Two loose ferrules must be driven along a 6.35 ± 0.13 mm tube into a stainless 316 fitting body, by hand at first and then by wrench. Taking the body's mouth as datum, its male 7/16-20 UNF thread runs 8 mm forward and its hexagon starts at 11 mm; the rear ferrule, 9.5 mm across, has a back face coned at 75° from the axis that starts 5.2 mm behind the mouth at 7.1 mm diameter. The tube stops 7.9 mm inside the body and must enter 15.2 ± 0.5 mm in all. From hand-tight the part you design advances 1.59 mm, reaching 11.6 kN and 20 N m, without touching the hexagon, and it needs thread in hand for later remakes. It must stay within 21 mm across and endure steam cleaning; the order is for 5,000 a year.

Steam calls for stainless, and 316 on a 316 thread tends to seize under 11.6 kN, so the nut is 316 with silver plating inside. It is sawn from 9/16 in hexagon bar, bored and threaded, then turned round for its rear collar. Over the corners it measures 16.5 mm.

The drive shoulder is coned at 75° to match the ferrule and starts 2.1 mm from the rear. That puts the rear face 7.4 mm behind the body's mouth, so the tube enters 15.3 mm. The 9.8 mm core centres the ferrule with 0.15 mm a side, and the 6.6 mm tube hole has a lead-in chamfer.

Where the core begins inside the 13.6 mm collar, 70 mm² carry the full thrust at 166 MPa. The shoulder is weaker: round the ferrule's 9.5 mm edge it is 2.5 mm thick, so 74 mm² shear at 156 MPa, as hard on the steel as a pull of 270 MPa. Annealed 316 may yield at 205 MPa, so the hexagon bar must be cold-drawn, with a proof strength of at least 350 MPa.

The thread is 8.2 mm deep, which leaves 1.3 mm, a whole turn, after the first tightening. At 12.7 mm long, the nut stops 4.1 mm short of the hexagon.

The part in CadQuery (millimetres):

```python
"""Nut. z = 0 is its rear face, 7.4 mm behind the body's mouth when hand-tight."""

from math import cos, radians, tan
import cadquery as cq

INCH = 25.4
NUT_THREAD = 7 / 16 * INCH
HEX_CHAMFER = 60  # degrees from the axis
LEAD_IN = 0.5  # length of the chamfer that guides the tube into the nut
NUT_AF = 9 / 16 * INCH
NUT_LAND, NUT_OVER = 14, 16.8
NUT_LENGTH = 12.7
COLLAR, COLLAR_LENGTH, COLLAR_FILLET = 13.6, 2.8, 0.8
NUT_COUNTERSINK = 11.7
NUT_CORE = 9.8  # the thread's minor diameter runs on to the shoulder and centres the back ferrule
NUT_THREAD_DEPTH = 8.2  # a whole turn is left after the pull-up
NUT_BORE = 6.6
SHOULDER, DRIVE_ANGLE = 2.1, 75  # coned shoulder that drives the back ferrule


def cone(d1, d2, angle=45):
    """Length of a cone between two diameters, at an angle to its axis."""
    return abs(d1 - d2) / 2 / tan(radians(angle))


def half_section(*corners):
    """Outline of a turned piece from (diameter, z); z runs from the nut's rear toward the body."""
    return cq.Workplane("XZ").polyline([(d / 2, z) for d, z in corners]).close()


crown = cone(NUT_LAND, NUT_OVER, HEX_CHAMFER)
thread_end = NUT_LENGTH - NUT_THREAD_DEPTH

outside = (
    half_section((0, 0), (COLLAR, 0), (COLLAR, COLLAR_LENGTH),
                 (NUT_OVER, COLLAR_LENGTH + cone(COLLAR, NUT_OVER, HEX_CHAMFER)),
                 (NUT_OVER, NUT_LENGTH - crown), (NUT_LAND, NUT_LENGTH), (0, NUT_LENGTH))
    .revolve(360, (0, 0), (0, 1))
    .faces("<Z").edges().fillet(COLLAR_FILLET)
)

# tube hole, drive shoulder, core and thread
inside = (
    half_section((0, 0), (NUT_BORE + 2 * LEAD_IN, 0), (NUT_BORE, LEAD_IN), (NUT_BORE, SHOULDER),
                 (NUT_CORE, SHOULDER + cone(NUT_BORE, NUT_CORE, DRIVE_ANGLE)),
                 (NUT_CORE, thread_end), (NUT_THREAD, thread_end),
                 (NUT_THREAD, NUT_LENGTH - cone(NUT_THREAD, NUT_COUNTERSINK)),
                 (NUT_COUNTERSINK, NUT_LENGTH), (0, NUT_LENGTH))
    .revolve(360, (0, 0), (0, 1))
)

result = (
    cq.Workplane("XY")
    .polygon(6, NUT_AF / cos(radians(30)))
    .extrude(NUT_LENGTH)
    .intersect(outside)
    .cut(inside)
)
```
